- What it does: closes the belt room in the side of a robot's wrist. One on each side, the same part.
- Datum: middle of the room, x along it.
- Room: an opening with round ends of radius 43 mm, centred at x = ±80. The casting's outer edge has the same shape with radius 56.
- M3 threads at (0, ±48), (±80, ±48) and (±128, 0).
- A 1 mm nitrile gasket lies between and has to be pressed to 0.8.
- The wrist swings close to fixtures, so nothing may stand proud.
- Every gram here loads the joints behind it.
- Dust, oil mist; opened for belt changes.
- 800 a year, two per robot.

Nitrile pushes back harder than foam, and the screws stand up to 80 mm apart, so the cover has to be stiff. It also sits far out on the arm. Aluminium answers both: at 3 mm this plate weighs about 210 g, where steel of the same thickness would be 600.

The outline has round ends of radius 53, making it 266 x 106 mm. That covers the gasket's 10 mm band and stays 3 mm inside the casting's edge, so the rim is sheltered from knocks.

Eight 3.4 mm holes are countersunk to 6.8, which is 1.7 mm deep and leaves 1.3 mm of full bore below. Sunk heads keep the outside flush. The pattern is symmetrical both ways, so one part serves both sides.

5052-H32 sheet is laser-cut, then drilled and countersunk, and painted.

The part in CadQuery (millimetres):

```python
"""Wrist cover."""

import cadquery as cq

FORK_SPAN = 160
COVER_R = 53
COVER_T = 3
COVER_SCREW_R = 48
CLEARANCE = {3: 3.4, 4: 4.5, 5: 5.5, 6: 6.6, 8: 9, 10: 11, 12: 13.5, 16: 18}

COVER_SPOTS = [(u * FORK_SPAN / 2, v * COVER_SCREW_R) for u in (-1, 0, 1) for v in (1, -1)] + [(u * (FORK_SPAN / 2 + COVER_SCREW_R), 0) for u in (1, -1)]

cover = (
    cq.Workplane("XY")
    .slot2D(FORK_SPAN + 2 * COVER_R, 2 * COVER_R)
    .extrude(COVER_T)
    .faces(">Z")
    .workplane(origin=(0, 0, COVER_T))
    .pushPoints(COVER_SPOTS)
    .cskHole(CLEARANCE[3], 6.8, 90)
)

result = cover
```
